This part plugs into a car's inlet and holds five sockets: 230 V, 32 A, 100 °C. Datum: contact pattern's centre at the back; z outward, y up, mm.

- Outline at z 3.5, from (0, -17): tangent arcs R20 over 40°, R23 over 65°, R7 over 60°, mirrored, closed by one arc. Face z 48.5.
- Power (±10.75, 6.9), earth (0, -9), signals (±8.5, -9.6): car pins 9, 3.6, 1.6; socket collars 13.2, 8.2, 5.2, z 14 to 20, sealed at z 17 by O-rings 11 x 1.5, 6 x 1.5, 3.5 x 1.2; bodies 11.5, 6.3, 3.4, to z 44.5, 46.5, 43.5.
- Inlet barrier: 24 deep, 2.5 inside the outline, round 17.5 power tubes and an R20 island, top y -4.5.
- Pawl: pocket 10 x 7, floor y -14, z 26.
- A retainer fills z 0 to 14.
- Housing channel about y 3: radius 27.5, flat 20.5 up, z -0.3 to 3.8, narrowing outwards; sealed.
- Cable load: 22 N·m at z 6.5.
- 20,000 yearly, outdoors.

Bending sets the outer wall. Where the nose leaves the housing it is a hollow ring about 1.8 mm thick with a section modulus near 1,800 mm³, so 22 N·m gives 12 MPa. PA6-GF30 V0 carries that, insulates and resists flame. The part is injection moulded along the plug axis; only the pawl's pocket faces sideways and needs a slide.

- Each socket seat ends in a 0.4 mm step, which holds the collar when the car's pin is drawn out.
- The power chambers, 12.4 mm at the step, leave about 0.25 mm a side round the 11.5 mm bodies and 2.8 mm of wall in the 17.5 mm tubes.
- Cores from behind lighten the thick middle and stop 2 mm short of the barrier slot.

- The foot is 3.5 mm thick: a 1.5 mm seat for sealant, then a 2 mm flange. Eight crush ribs on it stand 0.05 mm into the channel wall and take up its 0.15 mm clearance.

CAD program (CadQuery, mm):

```python
"""Car nose."""

import math
import cadquery as cq

BODY_R = 29.5
BODY_FLAT = 22.5
BODY_CORNER = 10
WALL = 2.5
DRAFT = 1
CORE_DRAFT = 0.5
PLAY = 0.1
FIT = 0.15
CHANNEL_WALL = 2
FOOT = 3.7
NOSE_TAPER = 0.7
NOSE_EDGE = 0.8
BEAD_W = 1.5
FLANGE_Z = 3.5
SKIRT = 2
CRUSH_D, CRUSH, CRUSH_RIBS = 1, 0.05, 6  # ribs round the flange, on which the housing closes; its flat has two more
CAR_L, CAR_BOTTOM, CAR_DROP = 48.5, 17, 3
CAR_ARCS = [(20, 40), (23, 65), (7, 60)]  # radius and angle of chin, side and shoulder
NACS = {"L1": (10.75, 6.9), "N": (-10.75, 6.9), "PE": (0, -9), "CP": (-8.5, -9.6), "PP": (8.5, -9.6)}
SLOT_DEPTH, TUBE_D, ISLAND_R, ISLAND_TOP = 24, 17.5, 20, -4.5
LOCK_W, LOCK_L, LOCK_DEPTH, LOCK_Z = 10, 7, 3, 26  # pocket for the car's pawl
CAR_WALL, CAR_SEAT_Z = 1.8, 14
CAR_CORES = {4.4: [(0, 5.5), (-6, -2.8), (6, -2.8)], 5: [(-13.5, -3.5), (13.5, -3.5)], 2.6: [(-4, 14.3), (4, 14.3), (0, 12), (0, -0.5)]}
# length, collar and mouth of each socket
POWER_SOCKET = (24.5, 13.2, 9.6)
EARTH_SOCKET = (26.5, 8.2, 4.2)
SIGNAL_SOCKET = (23.5, 5.2, 2.1)
COLLAR_L = 6
CHAMBER_STEP = 0.4
LEAD_IN = 0.3
SOCKETS = {"L1": POWER_SOCKET, "N": POWER_SOCKET, "PE": EARTH_SOCKET, "CP": SIGNAL_SOCKET, "PP": SIGNAL_SOCKET}


def dee(inset, z=0):
    """The body's section, a circle with a flat top, drawn in by inset."""
    flat = BODY_FLAT - inset
    y = BODY_FLAT - BODY_CORNER
    x = math.sqrt((BODY_R - BODY_CORNER) ** 2 - y**2)
    k = (BODY_R - inset) / (BODY_R - BODY_CORNER)
    return (
        cq.Workplane("XY", origin=(0, 0, z))
        .moveTo(-x, flat)
        .lineTo(x, flat)
        .tangentArcPoint((k * x, k * y), relative=False)
        .threePointArc((0, inset - BODY_R), (-k * x, k * y))
        .tangentArcPoint((-x, flat), relative=False)
        .close()
    )


def shield(inset, z=0):
    """The car nose's section about the NACS datum, drawn in by inset."""
    x, y, way = 0, inset - CAR_BOTTOM, 0
    points = [(x, y)]
    for radius, angle in CAR_ARCS:
        r = radius - inset
        cx, cy = x - r * math.sin(way), y + r * math.cos(way)
        middle, end = way + math.radians(angle / 2), way + math.radians(angle)
        points += [(cx + r * math.sin(a), cy - r * math.cos(a)) for a in (middle, end)]
        (x, y), way = points[-1], end
    del points[1]  # the chin is one arc, through its lowest point
    top = (0, y + x * math.tan((math.pi - way) / 2))
    points += [top] + [(-px, py) for px, py in reversed(points[1:])]

    section = cq.Workplane("XY", origin=(0, 0, z)).moveTo(*points[-1])
    for via, end in zip(points[::2], points[1::2]):
        section = section.threePointArc(via, end)
    return section.close()


def posts(points, d, start, end, draft=CORE_DRAFT):
    """Round bosses or cores, of diameter d at start."""
    return (
        cq.Workplane("XY", origin=(0, 0, start))
        .pushPoints(points)
        .circle(d / 2)
        .extrude(end - start, taper=draft)
    )


def lead_in(at, d, z):
    """The cone that eases an O-ring into a bore."""
    return posts([at], d + 2 * LEAD_IN, z, z + 2 * LEAD_IN, 35)


def nose_flange():
    """The seat for a bead of sealant, and the flange, which lie in a channel of the housing."""
    height = FLANGE_Z - BEAD_W
    inset = CHANNEL_WALL - CRUSH + CRUSH_D / 2
    plane = cq.Workplane("XY", origin=(0, 0, BEAD_W))
    round_ribs = plane.polarArray(BODY_R - inset, 150, 240, CRUSH_RIBS).circle(CRUSH_D / 2).extrude(height)
    flat_ribs = (
        cq.Workplane("XY", origin=(0, 0, BEAD_W))
        .pushPoints([(-BODY_FLAT / 2, BODY_FLAT - inset), (BODY_FLAT / 2, BODY_FLAT - inset)])
        .circle(CRUSH_D / 2)
        .extrude(height)
    )
    return (
        dee(FOOT)
        .extrude(BEAD_W)
        .union(dee(CHANNEL_WALL + FIT, BEAD_W).extrude(height))
        .union(round_ribs)
        .union(flat_ribs)
    )


def car_hollow():
    """The back of the car nose: the retainer's pocket, and a seat and a chamber for each socket."""
    step = CAR_SEAT_Z + COLLAR_L + FIT
    hollow = shield(CAR_WALL).extrude(CAR_SEAT_Z, taper=DRAFT)
    limit = shield(CAR_WALL).extrude(step, taper=DRAFT)
    for net, (length, collar, mouth) in SOCKETS.items():
        hollow = (
            hollow.union(lead_in(NACS[net], collar + 2 * PLAY, CAR_SEAT_Z).intersect(limit))
            .union(posts([NACS[net]], collar + 2 * PLAY, CAR_SEAT_Z, step))
            .union(posts([NACS[net]], collar - 2 * CHAMBER_STEP, step, step + length + 0.3))
        )
    for d, points in CAR_CORES.items():
        hollow = hollow.union(posts(points, d, CAR_SEAT_Z, CAR_L - SLOT_DEPTH - SKIRT))
    return hollow


def slot_section(inset, z):
    """The barrier slot's section at height z, drawn in by inset."""
    return (
        cq.Sketch()
        .face(shield(WALL + inset).val())
        .push([cq.Location((*NACS[net], 0), (0, 0, 1), 90) for net in ("L1", "N")])
        .circle(TUBE_D / 2 + inset, mode="s")
        .reset()
        .push([(0, ISLAND_TOP - ISLAND_R)])
        .circle(ISLAND_R + inset, mode="s")
        .reset()
        .vertices()
        .fillet(1 - inset)
        .reset()
        .moved(cq.Location((0, 0, z)))
    )


def barrier_slot():
    """The winged slot between the sockets, which takes the inlet's barrier."""
    narrowing = SLOT_DEPTH * math.tan(math.radians(CORE_DRAFT))
    return (
        cq.Workplane("XY")
        .placeSketch(slot_section(narrowing, CAR_L - SLOT_DEPTH), slot_section(0, CAR_L))
        .loft(ruled=True)
    )


def lock_pocket(reach=LOCK_DEPTH):
    return (
        cq.Workplane("XZ", origin=(0, LOCK_DEPTH - CAR_BOTTOM, LOCK_Z))
        .placeSketch(cq.Sketch().rect(LOCK_W, LOCK_L).vertices().fillet(1).reset())
        .extrude(reach, taper=-DRAFT)
    )


part = (
    nose_flange()
    .translate((0, CAR_DROP, 0))
    .union(shield(0, FLANGE_Z).extrude(CAR_L - FLANGE_Z, taper=NOSE_TAPER))
    .faces(">Z")
    .edges()
    .fillet(NOSE_EDGE)
    .cut(barrier_slot())
    .cut(car_hollow())
)
for net, (length, collar, mouth) in SOCKETS.items():
    part = (
        part.copyWorkplane(cq.Workplane("XY", origin=(0, 0, CAR_L)))
        .pushPoints([NACS[net]])
        .cskHole(mouth, mouth + 2 * LEAD_IN, 90, depth=COLLAR_L)
    )

result = part.cut(lock_pocket())
```
